A service cover closes the underside of an outdoor electronics housing. It is 2.5 mm sheet, seats on metal, and comes off whenever a brake or an encoder is checked.

Inside that seat the housing has a ledge for a seal. The ledge's outer wall is 179.5 × 210 mm with 26.5 mm corners; the opening within it is 172.5 × 203 mm with 23 mm corners. With the cover tight, 1.0 mm remains between ledge and cover.

The seal must keep out rain and jets (IP65) from -30 to +55 °C, and must not bow the thin cover between its screws. It has to survive repeated opening. Quantity: 25 a year.

The thin cover decides the material. A solid rubber cord in a 1 mm gap would push hard between the screws, whereas closed-cell foam gives way easily and still blocks water.

The foam is 1.5 mm thick as cut. The cover seats on metal, so every closing squeezes it to 1.0 mm, by one third, and no further.

The frame measures 179.1 × 209.6 mm outside with 26.3 mm corners. That is 0.2 mm clear of the ledge's wall all round, so it goes in without buckling. Its inner edge follows the opening, which leaves a strip 3.3 mm wide.

The ledge faces down, though, and with that play a loose frame would fall out whenever the cover comes off, and could be pinched on the metal seat as the cover goes back. So the foam is ordered with acrylic adhesive on one face. That face is stuck to the ledge, which is degreased first; the bare one meets the cover, and lets go of it at each opening. The adhesive is only about 0.05 mm thick, which is lost in the foam's own tolerance.

It is cut in one piece, with no joint to leak at a corner. At 25 a year a laser does this straight from sheet and no cutting die has to be bought.

CAD program (build123d, mm):

```python
"""Underside gasket."""

import math
from build123d import *

GASKET_T = 1.5  # closed-cell foam as cut; its upper face has acrylic adhesive and is stuck to the ledge
LAND_D = {4: 7, 6: 9.5}  # lands round a cover's screws, by thread size; not used here, as no screw passes through this gasket
HALF = 116
WALL = 2.5
ARM_LEFT = -313
BAND = 11
RIM = 14.5
SEAM_X = -114


def outline(*corners):
    """A face through corners (u, v) or (u, v, radius)."""
    points, edges, ends = [Vector(c[0], c[1]) for c in corners], [], []
    for k, point in enumerate(points):
        a, b = (points[k - 1] - point).normalized(), (points[(k + 1) % len(points)] - point).normalized()
        radius, half = corners[k][2] if len(corners[k]) > 2 else 0, math.acos(a.dot(b)) / 2
        ends.append((point + a * radius / math.tan(half), point + b * radius / math.tan(half)))
        if radius:
            edges.append(Edge.make_three_point_arc(ends[k][0], point + (a + b).normalized() * radius * (1 / math.sin(half) - 1), ends[k][1]))
    edges += [Edge.make_line(ends[k - 1][1], ends[k][0]) for k in range(len(ends)) if (ends[k - 1][1] - ends[k][0]).length > 1e-6]
    face = Face(Wire(edges))
    return face if face.normal_at().Z > 0 else -face


def box_face(u0, u1, v0, v1, radius=0):
    return outline(*((u, v, radius) for u, v in ((u0, v0), (u1, v0), (u1, v1), (u0, v1))))


def discs(points, d):
    return [Face(Wire.make_circle(d / 2, Plane((*p, 0)))) for p in points]


def flat_piece(face, thickness):
    with BuildPart() as piece:
        extrude(face, thickness, dir=(0, 0, 1))
    return piece.part


def beam_plan(inset, left, radius=0):
    """Its right end is a half circle about the origin, its left end is square."""
    half = HALF - inset
    return outline((left, -half, radius), (half, -half, half), (half, half, half), (left, half, radius))


def belly_plans(inset, radius):
    """Two plans side by side, left and right of x = SEAM_X; this gasket uses the left one."""
    half, rib = HALF - inset, inset - WALL
    return box_face(ARM_LEFT + inset, SEAM_X - rib, -half, half, radius), beam_plan(inset, SEAM_X + rib, radius)


def belly_openings():
    return belly_plans(RIM, 23)


def belly_steps(play=0):
    return belly_plans(BAND + play, 23 + RIM - BAND - play)


face = belly_steps(0.2)[0] - belly_openings()[0]
screws = ()
d = 6

result = flat_piece(face - discs(screws, LAND_D[d] + 0.4) if screws else face, GASKET_T)
```
